A toy robot's arm swings on a shoulder shaft and must click and stay every 30°, with about 50 mN m against an arm weight of 11 mN m. This part presses on a nylon wheel on that shaft, 15 mm in diameter, with twelve round notches 0.6 mm deep and 2.5 wide; measured from the shaft's axis, the body shell can hold the part in two pockets, 13.5 to 15.7 mm to either side, 5.6 mm wide along the shaft, whose faces on the wheel's side lie 7.75 mm below the axis and whose opposite faces, on which the part bears, lie 9.35 mm below it. Bearing and pockets can let the wheel back off by 0.35 mm, the toy lives indoors, and 100,000 parts are needed a year.

The part has to be a spring and a cam at once, so I mould it in acetal as a flat beam with a nose in the middle. It is 31 mm long, 5.4 wide and 1.5 thick. Over the 27 mm between the pockets its stiffness is 48 x 2,700 x 1.52 / 27³ = 10 N/mm.

The nose is a half round of 1.5 mm radius, slightly tighter than the notch, so it seats at the bottom. Its tip is drawn 0.6 mm beyond the notch's floor. Play can take 0.35 of that, and the remaining 0.25 mm still presses with 2.5 N, so the arm doesn't rattle.

Riding over a tooth adds up to 0.6 mm: 8.5 N, or 12 N if there is no play, and 12 x 27 / 4 / 2.03 = 40 MPa in the beam, which is below acetal's yield of some 65 MPa. The 50 mN m is an estimate to be tested, as is the preload lost to creep. The ends are chamfered by 0.4 mm, so that they slide into their pockets as the shells close.

The model, in CadQuery:

```python
"""Detent strip. Lies along x, its nose toward +y, the shaft along z; y = 0 is the beam's face toward the wheel, 7.8 mm below the shaft's axis; drawn straight, so the nose reaches into the wheel by its preload."""

import cadquery as cq

DETENT_DEPTH = 0.6
STRIP_L = 31
STRIP_T = 1.5
STRIP_A = (-20, -25.4)
STRIP_GAP, STRIP_PRESS, STRIP_NOSE = 0.3, 0.6, 1.5  # play takes 0.35 of the press; the rest holds the arm with about 50 mN m

nose = STRIP_GAP + DETENT_DEPTH + STRIP_PRESS
strip = (
    cq.Workplane("XY")
    .moveTo(-STRIP_NOSE, 0)
    .lineTo(-STRIP_L / 2, 0)
    .lineTo(-STRIP_L / 2, -STRIP_T)
    .lineTo(STRIP_L / 2, -STRIP_T)
    .lineTo(STRIP_L / 2, 0)
    .lineTo(STRIP_NOSE, 0)
    .threePointArc((0, nose), (-STRIP_NOSE, 0))
    .close()
    .extrude((STRIP_A[0] - STRIP_A[1]) / 2, both=True)
    .faces("<X or >X")
    .edges()
    .chamfer(0.4)
)

result = strip
```
